Inside a robot's forearm the harness has just made a loose turn that takes up the roll of the joint, and here it must be held before it branches to motors and valves. The only fixing points are two cast pads with 48 mm of open space between them, each with two M3 threads 14 mm apart, the two pairs lying 58 mm from each other; the bundle crosses midway between the pads, square to the line that joins them and on the side away from the fitter, who reaches in through a side opening. Expect pulls of up to 10 N in any direction, a dry space, and 3,000 arms a year.

Since nothing solid lies under the bundle, the part spans the gap as a flat strip, 23 by 67 mm, laser-cut from 1.5 mm DC01 and zinc plated. Four 3.4 mm holes match the pads.

In the middle are two slots, 9 by 3 mm and 12 mm apart. The fitter passes a tie in through one, round the bundle behind, and out through the other. It closes on the near side, where it can be seen and cut again in service.

The slots are the weak place: they leave 14 of the 23 mm. A 10 N pull at midspan gives 5 × 23 = 115 N mm there, and 115 / 5.15 = 22 MPa with the edges rounded, which is little for this steel. Corners are rounded to 4 mm so that they don't cut wires. The bundle itself bears on the two long edges, though, and the tie on those of the slots. Left square, as the laser cuts them, they can wear through the insulation and the tie, so both faces are brushed before plating, which deburrs every edge and rounds it to 0.3 mm. With both faces alike, the strip can be fitted either way up.

CAD program (build123d, mm):

```python
"""Cable bridge."""

import math
from collections import namedtuple
from build123d import *

CLEAR = {3: 3.4, 4: 4.5, 5: 5.5, 6: 6.6, 8: 9, 10: 11, 12: 13.5}
UP = (Align.CENTER, Align.CENTER, Align.MIN)


def polar(r, degrees, about=(0, 0)):
    return about[0] + r * math.cos(math.radians(degrees)), about[1] + r * math.sin(math.radians(degrees))


def ring(circle, count, start=0):
    return tuple(polar(circle / 2, start + 360 * k / count) for k in range(count))


def corners(x, y):
    return (x, -y), (x, y), (-x, y), (-x, -y)


Bolts = namedtuple("Bolts", "m points")
Frame = namedtuple("Frame", "side round corner pilot bolts shaft shaft_l cap_l plate_t ears")
FRAME_42 = Frame(42, 47, 54, 30, Bolts(3, ring(48, 4, 45)), 8, 13, 16, 3, Bolts(3, corners(7, 29)))


def disc(at, d, z0, z1, mode=Mode.ADD, points=((0, 0),)):
    """Adds or cuts cylinders along the z of a frame."""
    with Locations(*[at * Pos(x, y, z0) for x, y in points]):
        Cylinder(d / 2, z1 - z0, align=UP, mode=mode)


BRACKET_T = 1.5
EDGE_R = 0.3  # brushed before plating: the bundle and its tie bear on the edges


def pierce(points, d):
    with Locations(*points):
        Circle(d / 2, mode=Mode.SUBTRACT)


def slots(points, length, width):
    with Locations(*points):
        SlotCenterToCenter(length, width, mode=Mode.SUBTRACT)


def cable_bridge_blank():
    with BuildSketch() as blank:
        RectangleRounded(23, 67, 4)
        pierce(FRAME_42.ears.points, CLEAR[3])
        slots([(0, 6), (0, -6)], 6, 3)
    return blank.sketch


blank = cable_bridge_blank()
thickness = BRACKET_T
taps = ()

with BuildPart() as piece:
    extrude(blank, thickness)
    for bolts in taps:
        disc(Pos(), bolts.m, 0, thickness, Mode.SUBTRACT, bolts.points)
    fillet(piece.faces().filter_by(Plane.XY).edges(), EDGE_R)

result = piece.part
```
